Two front arms, one on each side, each hold a pair of back-to-back motors on a camera drone; a hundred are needed a year. With r measured outward from the aircraft's centre and v across toward the nose, the root lies between two plates 10 mm apart that end at r 86.5, with M4 screws at (45, 0), (78, 0) and (36.5, 4.3) and 4 mm locating pins at (55, −8.5) and (70, 8.5), while the neighbouring arms' axes stand 81° away on the −v side and 99° on the other. The motor axis is at r 242, with four M3 bolts at ±25 mm along and ±10 mm across from it; the speed controllers' ties leave 29 mm of width from r 100 to 164, but their housings close on the arm's sides and leave only 16.4 mm at r 100, narrowing evenly to 12.9 mm at r 164, and the motors lift up to 73 N.

The plates fix the thickness at 10 mm, so the outline is what I can choose. The arm is routed from G10 laminate.

Bending is worst near the outer bolt: 73 N × 164 mm over a net width of 16 mm gives 45 MPa, against about 340 MPa for the material. From there the load's lever shortens, so the arm tapers from about 17 to 12 mm wide and saves weight at the tip. It still bends about 5 mm at full thrust, which the flight controller's tune must accept.

The root is 25 mm wide to hold the pins, whose 3.98 mm holes are reamed for a press fit. Its end is cut to a blunt point, so that four arms meet at the centre without touching. At the motors it widens to a 59 × 29 mm pad, which leaves 4.5 mm from each bolt's centre to the edge.

No hole is countersunk, so the same piece turned over fits the other side.

The model, in CadQuery:

```python
"""Front arm."""

import math
import cadquery as cq

ARM_T = 10
CLEAR = {2: 2.4, 2.5: 2.9, 3: 3.4, 4: 4.5}
ARM_ANGLE, MOTOR_R = 40.5, 242
INNER_BOLT_R, OUTER_BOLT_R = 45, 78
FRONT_DOWELS = [(55, -8.5), (70, 8.5)]
DOWEL_PRESS = 3.98
ROOT_HALF, NECK, WRIST = 12.5, (86, 8.5), (176, 6)
PAD_BOLT, PAD_EDGE = (25, 10), 4.5
PAD_END, PAD_HALF = PAD_BOLT[0] + PAD_EDGE, PAD_BOLT[1] + PAD_EDGE
RAIL_IN = 20.5
RAIL_W = 9
RAIL_SCREW_Y = 27
RAIL_X = RAIL_IN + RAIL_W / 2
CORNERS = {"front left": (-1, -1), "front right": (1, -1), "rear right": (1, 1), "rear left": (-1, 1)}
QUARTERS = list(CORNERS.values())


def sin(degrees):
    return math.sin(math.radians(degrees))


def cos(degrees):
    return math.cos(math.radians(degrees))


def along_arm(x, y):
    """The r and v of a point that lies x to the side of the aircraft's centre and y toward the nose."""
    return x * cos(ARM_ANGLE) + y * sin(ARM_ANGLE), y * cos(ARM_ANGLE) - x * sin(ARM_ANGLE)


def four(x, y, about=(0, 0)):
    return [(about[0] + sx * x, about[1] + sy * y) for sx, sy in QUARTERS]


def outline(workplane, corners):
    """A closed wire through corners (x, y, radius), each rounded by its own radius."""
    points = [cq.Vector(x, y) for x, y, _ in corners]
    for i, (x, y, radius) in enumerate(corners):
        corner = points[i]
        back = (points[i - 1] - corner).normalized()
        ahead = (points[(i + 1) % len(points)] - corner).normalized()
        half = back.getAngle(ahead) / 2
        reach = radius / math.tan(half)
        start, finish = corner + back * reach, corner + ahead * reach
        middle = corner + (back + ahead).normalized() * (radius / math.sin(half) - radius)
        workplane = workplane.lineTo(start.x, start.y) if i else workplane.moveTo(start.x, start.y)
        workplane = workplane.threePointArc((middle.x, middle.y), (finish.x, finish.y))
    return workplane.close()


dowels = FRONT_DOWELS

pad, end = MOTOR_R - PAD_END, MOTOR_R + PAD_END
side = [(NECK[0] - 13, ROOT_HALF, 10), (NECK[0] - 4, NECK[1], 10), (*WRIST, 200), (pad - 14, WRIST[1], 30), (pad + 1, PAD_HALF, 8), (end, PAD_HALF, PAD_EDGE)]
root = [(15.5, -ROOT_HALF, 2), (7, -5.5, 1), (7, 7.5, 1), (11.2, ROOT_HALF, 2)]  # the roots meet at the centre

result = (
    outline(cq.Workplane("XY", origin=(0, 0, -ARM_T / 2)), side + [(r, -v, k) for r, v, k in reversed(side)] + root)
    .extrude(ARM_T)
    .faces(">Z")
    .workplane(origin=(0, 0, 0))
    .pushPoints([(INNER_BOLT_R, 0), (OUTER_BOLT_R, 0), along_arm(RAIL_X, RAIL_SCREW_Y)])
    .hole(CLEAR[4])
    .pushPoints(dowels)
    .hole(DOWEL_PRESS)
    .pushPoints(four(*PAD_BOLT, (MOTOR_R, 0)))
    .hole(CLEAR[3])
)
```
